This part closes the back of a flat servo drive and is also what the drive hangs by. Its datum is the housing's rim, 98 mm outside and 88.5 mm in bore, with five M2.5 threads 72° apart from 0° and a 2 mm pin at 36°, all at 46.6 mm radius. The pin stands 7.5 mm above the rim, through this part and into the mounting plate. Between the screws and the pin, the housing's wall is pocketed out to 95.6 mm across. A mounting plate with a 70 mm bore lies flat on the rear face, held by four M4 screws on an 85 mm circle at 54°, 126°, 198° and 306°; through them pass 18 N m of torque and as much tipping moment. Inside that bore sit a 56 mm circuit board, 6 mm above the datum, and a cap of 57 mm bore, with two M2.5 screws at 24 mm radius, at 90° and 270°. Below, a rotor 69 mm across turns up to 0.3 mm above the datum, its 87.5 mm rim ends 3.2 mm below the datum, and its 11.4 mm hub rises to 4 mm so that the board can read it. Motor leads cross at 180° in a channel 9.6 mm wide and 3.3 mm above the datum. Use is indoors, mass counts, and 60 are made a year.

The load enters at four M4 screws and leaves at five M2.5 screws, so metal belongs between those two circles and little elsewhere. The cover is turned from 6061-T6 bar, which gives the rim, the spigot and the board's seat on one axis, then milled.

The rim is 4.5 mm thick, all of it thread for the M4 screws. Tipping puts at most about 2 × 18 / (5 × 0.0466) = 155 N on a cover screw. Those screws' heads lie in notches, below the plate's face. The rim is pocketed, but stays whole from each M4 thread to the cover screw beside it.

Inside, the roof clears the rotor by 1.4 mm, and a groove thins it to 1.2 mm. A 53 mm opening lets the board see the hub; two bosses stand into it for the cap's screws. A raised seat, 56.9 mm across, carries the board and centres the cap. The leads get a 10 mm way milled from inside, so the outer face stays closed over them.

The part in CadQuery (millimetres):

```python
"""Drive cover. The housing's rim, the brief's datum, lies at z = 30.5; z rises toward the cap."""

import math
import cadquery as cq

CLEAR_M2_5 = 2.9
RING_SCREWS = (54, 126, -162, -54)
DRUM_D = 98
DRUM_L = 35
LEAD_IN = 0.4
SPOT_ANGLE = 118
HOUSING_L = 30.5
CAVITY_D = 88.5
WALL_POCKET_R = 42.3
WALL_POCKET_W = 11
DOWEL_SLIP = 2.1
KEY_AT = 36
COVER_SCREWS, COVER_SCREW_R, COVER_SCREW_Z, COVER_NOTCH = 5, 46.6, 32.3, 6.5
MOUNT_PCD = 85
COVER_Z, COVER_INSIDE, COVER_LIP_D, COVER_RECESS_D, COVER_BORE, COVER_PLAY = 28, 32.2, 85, 78, 53, 0.06
COVER_GROOVE_D, COVER_GROOVE_Z = (56, 77), 33.8
RIM_POCKETS = ((12, 27), (84, 113), (156, 163), (228, 276), (319, 348))  # from, to, in degrees: the rim stays whole from each ring screw to its cover screw
LEAD_WAY_W, LEAD_WAY_Z, MOUNT_RELIEF = 10, 33.8, 6.35
CAP_D = 60
CAP_WALL = 1.5
CAP_SCREW_R = 24
CAP_BOSS_D = 7
CAP_CORNER = 3.5
DRIVER_Z = 36.5


def polar(r, degrees, start=(0, 0)):
    return (start[0] + r * math.cos(math.radians(degrees)), start[1] + r * math.sin(math.radians(degrees)))


def level(z):
    return cq.Workplane("XY", origin=(0, 0, z))


def revolved(profile):
    """A solid of revolution about z from (diameter, z) corners; a third number chamfers that corner."""
    points = [(d / 2, z) for d, z in chamfered(profile)]
    return cq.Workplane("XZ").polyline(points).close().revolve(360, (0, 0, 0), (0, 1, 0))


def chamfered(profile):
    corners = []
    for k, (d, z, *size) in enumerate(profile):
        for other in (profile[k - 1], profile[(k + 1) % len(profile)]) if size else ():
            share = size[0] / math.hypot((other[0] - d) / 2, other[1] - z)
            corners.append((d + (other[0] - d) * share, z + (other[1] - z) * share))
        corners += [] if size else [(d, z)]
    return corners


def ring_of(radius, angles):
    return [polar(radius, a) for a in angles]


COVER_SCREW_AT = [360 / COVER_SCREWS * k for k in range(COVER_SCREWS)]
CAP_SCREW_AT = (90, 270)
WALL_BORE = 2 * WALL_POCKET_R + WALL_POCKET_W


def wall_pocket(start, end, z, height):
    """An arc-shaped slot with round ends, centred on the given angles."""
    half, middle = WALL_POCKET_W / 2, (start + end) / 2
    outer, inner = WALL_POCKET_R + half, WALL_POCKET_R - half
    return (
        level(z)
        .moveTo(*polar(outer, start))
        .threePointArc(polar(outer, middle), polar(outer, end))
        .threePointArc(polar(half, end + 90, polar(WALL_POCKET_R, end)), polar(inner, end))
        .threePointArc(polar(inner, middle), polar(inner, start))
        .threePointArc(polar(half, start - 90, polar(WALL_POCKET_R, start)), polar(outer, start))
        .close()
        .extrude(height)
    )


CAP_BORE = CAP_D - 2 * CAP_WALL
CAP_SEAT, COVER_SPIGOT = CAP_BORE - 0.1, CAVITY_D - COVER_PLAY
COVER = [(0, DRIVER_Z), (CAP_SEAT, DRIVER_Z, 0.3), (CAP_SEAT, DRUM_L), (DRUM_D, DRUM_L, 0.6), (DRUM_D, HOUSING_L, 0.3),
         (COVER_SPIGOT, HOUSING_L), (COVER_SPIGOT, COVER_Z, LEAD_IN), (COVER_LIP_D, COVER_Z), (COVER_LIP_D, HOUSING_L),
         (COVER_RECESS_D, HOUSING_L), (COVER_RECESS_D, COVER_INSIDE), (0, COVER_INSIDE)]


def with_bosses(d, z, height):
    """A bore into which the two cap screws' bosses stand."""
    boss, middle = CAP_BOSS_D / 2, d / 2 - CAP_CORNER
    aside = math.degrees(math.acos((CAP_SCREW_R**2 + middle**2 - (boss + CAP_CORNER) ** 2) / (2 * CAP_SCREW_R * middle)))
    centre, screw, rim = cq.Vector(*polar(middle, 90 - aside)), cq.Vector(0, CAP_SCREW_R), cq.Vector(*polar(d / 2, 90 - aside))
    foot = screw + (centre - screw).normalized() * boss
    return (
        level(z)
        .moveTo(rim.x, -rim.y)
        .threePointArc((d / 2, 0), (rim.x, rim.y))
        .tangentArcPoint((foot.x, foot.y), relative=False)
        .threePointArc((0, CAP_SCREW_R - boss), (-foot.x, foot.y))
        .tangentArcPoint((-rim.x, rim.y), relative=False)
        .threePointArc((-d / 2, 0), (-rim.x, -rim.y))
        .tangentArcPoint((-foot.x, -foot.y), relative=False)
        .threePointArc((0, boss - CAP_SCREW_R), (foot.x, -foot.y))
        .tangentArcPoint((rim.x, -rim.y), relative=False)
        .close()
        .extrude(height)
    )


def lead_way():
    outer, inner = -WALL_BORE / 2, -COVER_BORE / 2 + WALL_POCKET_W
    return (
        level(COVER_Z)
        .center((outer + inner) / 2, 0)
        .rect(inner - outer, LEAD_WAY_W)
        .extrude(LEAD_WAY_Z - COVER_Z)
        .edges("|Z")
        .fillet(CAP_CORNER)
    )


def cover_notches():
    start, end = COVER_SCREW_R - COVER_NOTCH / 2, DRUM_D / 2 + COVER_NOTCH
    return (
        level(COVER_SCREW_Z)
        .polarArray((start + end) / 2, 0, 360, COVER_SCREWS)
        .slot2D(end - start, COVER_NOTCH)
        .extrude(DRUM_L)
    )


cover = revolved(COVER).cut(with_bosses(COVER_BORE, COVER_Z, DRUM_L))

# thinned between the board's seat and the rim
cover = cover.cut(
    level(COVER_INSIDE)
    .circle(COVER_GROOVE_D[1] / 2)
    .circle(COVER_GROOVE_D[0] / 2)
    .extrude(COVER_GROOVE_Z - COVER_INSIDE)
)

# the rim is hollowed over the housing's pockets
for start, end in RIM_POCKETS:
    cover = cover.cut(wall_pocket(start, end, COVER_Z, COVER_GROOVE_Z - COVER_Z))

cover = cover.cut(lead_way())  # way for the motor's leads
cover = cover.cut(cover_notches())  # the screws' heads lie under the ring plate

# the spigot is cut back round the mounting threads
cover = cover.cut(
    level(COVER_Z)
    .pushPoints(ring_of(MOUNT_PCD / 2, RING_SCREWS))
    .circle(MOUNT_RELIEF / 2)
    .extrude(HOUSING_L - COVER_Z)
)

for d, radius, angles in ((CLEAR_M2_5, COVER_SCREW_R, COVER_SCREW_AT), (4, MOUNT_PCD / 2, RING_SCREWS), (2.5, CAP_SCREW_R, CAP_SCREW_AT)):
    cover = cover.cut(level(0).pushPoints(ring_of(radius, angles)).circle(d / 2).extrude(DRIVER_Z))

# the key's hole, drilled from below, with a lead-in from a larger drill's point
key = cq.Plane(origin=(*polar(COVER_SCREW_R, KEY_AT), HOUSING_L), xDir=(1, 0, 0), normal=(0, 0, -1))
cover = (
    cover.copyWorkplane(cq.Workplane(key))
    .pushPoints([(0, 0)])
    .cskHole(DOWEL_SLIP, DOWEL_SLIP + 2 * LEAD_IN, SPOT_ANGLE)
)

result = cover
```
